- Front mask of the display under an overhead air-cleaning unit, read by someone standing on the floor. Light may show only where there is something to read.
- Datum: the display's middle, u along, v across, in mm.
- It lies on a white diffusing film, 407 × 35 × 0.5 with 2 mm corners, whose edge should not show from below.
- Four readouts, lit area 24 × 15: (−138, 0), (−40, 7), (5, 7), (50, 7). The openings in the metal behind them are 24 × 17, and their long edges should be hidden.
- Airflow bar, 52 × 12: (152, 0).
- Five lamps, Ø7: v −8, u −70 to 50 in steps of 30.
- Infrared receiver, Ø7: (95, 0). Nothing dark may cover it.
- The flat metal face round the display is 100 wide.
- No load except wiping with diluted isopropanol; 0 to 40 °C.
- One per unit, 600 a year.

A mask with openings does this job without printing. It is a dark grey polycarbonate film, 0.5 mm thick and laser-cut. The outline and all eleven openings come from one flat cut, and a change to the display needs no new tool.

The film measures 408 × 36 mm, so it overlaps the white diffuser by 0.5 mm all round and hides its edge from below.

Each readout has a 24 × 15 mm window with 0.5 mm corners. The metal opening behind is 17 mm high, so the film covers 1 mm of it along each long edge. The corners are this small for the digits' sake: a 5 mm corner would hide a corner of the lit area, up to 2.1 mm deep, and could cut into the outer digits. At 0.5 mm it hides only 0.2 mm. The bar's window is 52 × 12 mm with the same corners, and the lamps have 7 mm holes. The receiver gets the same 7 mm hole, because the dark film would weaken the remote control's signal.

The narrowest strip left is 18 − 14.5 = 3.5 mm, between the upper readouts and the film's edge. Between readouts and lamps there are 4 mm. Both are wide enough to handle and to stick down flat.

CAD program (OpenSCAD, mm):

```openscad
// Overlay.

$fn = 96;

display_l = 408;
display_w = 36;
film_t = 0.5;
readouts = [[-138, 0], [-40, 7], [5, 7], [50, 7]];
readout_l = 24;
readout_w = 15;
bar_x = 152;
bar_l = 52;
bar_w = 12;
lamps = [for (k = [0:4]) [30 * k - 70, -8]];
lamp_d = 7;
receiver = [95, 0];

module rounded_rectangle(l, w, r) {
    offset(r = r)
        square([l - 2 * r, w - 2 * r], center = true);
}

linear_extrude(height = film_t)
    difference() {
        rounded_rectangle(display_l, display_w, 2);

        for (p = readouts)
            translate(p)
                rounded_rectangle(readout_l, readout_w, 0.5);

        translate([bar_x, 0])
            rounded_rectangle(bar_l, bar_w, 0.5);

        for (p = concat(lamps, [receiver]))
            translate(p)
                circle(d = lamp_d);
    }
```
